A steel counterweight arm has to stand off an aluminium shoulder block, so that a fork can pass between them. The block's face is 70 mm from the machine's middle plane and the arm's inner face is at 118 mm. Four M8 screws on each side run through the arm and across this gap into the block, each tightened to about 16 kN. Two of the four sit near a rounded corner of the block: its flat face ends 4 mm beyond their axes, and from there it curves away at a radius of 32 mm.

Design the piece that fills the gap round each screw. When the arm tips over, the weights push up to 600 N sideways across one of these pieces, and the joint must not gape. It works in a hot cell, where nobody can touch up a finish. Eight go into a machine, 320 a year.

The gap is 118 − 70 = 48 mm, and the sleeve is to stand in a flat seat 1 mm deep in the block, so this is a plain sleeve 49 mm long with an 8.5 mm bore for the M8 screw. The outside diameter is the real choice.

At 20 mm the end has 257 mm² of area. In the seat all of it bears, so 16 kN press on the aluminium block with 62 MPa, which 6061 stands. The same width keeps the joint shut: 600 N over 49 mm is at most 29 N m, while the clamped ring starts to gape only at about 47 N m.

The two screws by the rounded corner are the reason for the seat. On the block's bare face a sleeve there overhangs the flat by 6 mm, so only 179 mm² bears, and the screw pulls 2.9 mm off the middle of that area; beyond about 2.1 mm the far edge gapes with no side load at all. Under the sleeve's edge the corner has curved away by 0.6 mm, so a seat 1 mm deep gets below it. The block doesn't have it yet: before the sleeves are made, the block must get a flat seat 22 mm across and 1 mm deep round each of the eight screws, so that one length of sleeve fits them all. On a bare face the 49 mm sleeve would also hold the arm 1 mm too far out. Then the whole end bears everywhere, and the sums above hold for all eight.

It is bright 303 stainless bar, drilled and faced to length in a collet. That needs no paint in the cell, and the bar's own surface serves as the outside.

The model, in CadQuery:

```python
"""Arm spacer."""

import cadquery as cq

SHOULDER_HALF = 70
SLAVE_ARM_Y = (118, 130)
SEAT_DEPTH = 1  # the block must get a flat seat round each screw, so that the whole end bears by the rounded corner too


def make_ring(bore, outside, width):  # washers, shims, bushes, retaining rings, bearing rings, spacers
    return cq.Workplane("XY").circle(outside / 2).circle(bore / 2).extrude(width)


result = make_ring(8.5, 20, SLAVE_ARM_Y[0] - SHOULDER_HALF + SEAT_DEPTH)
```
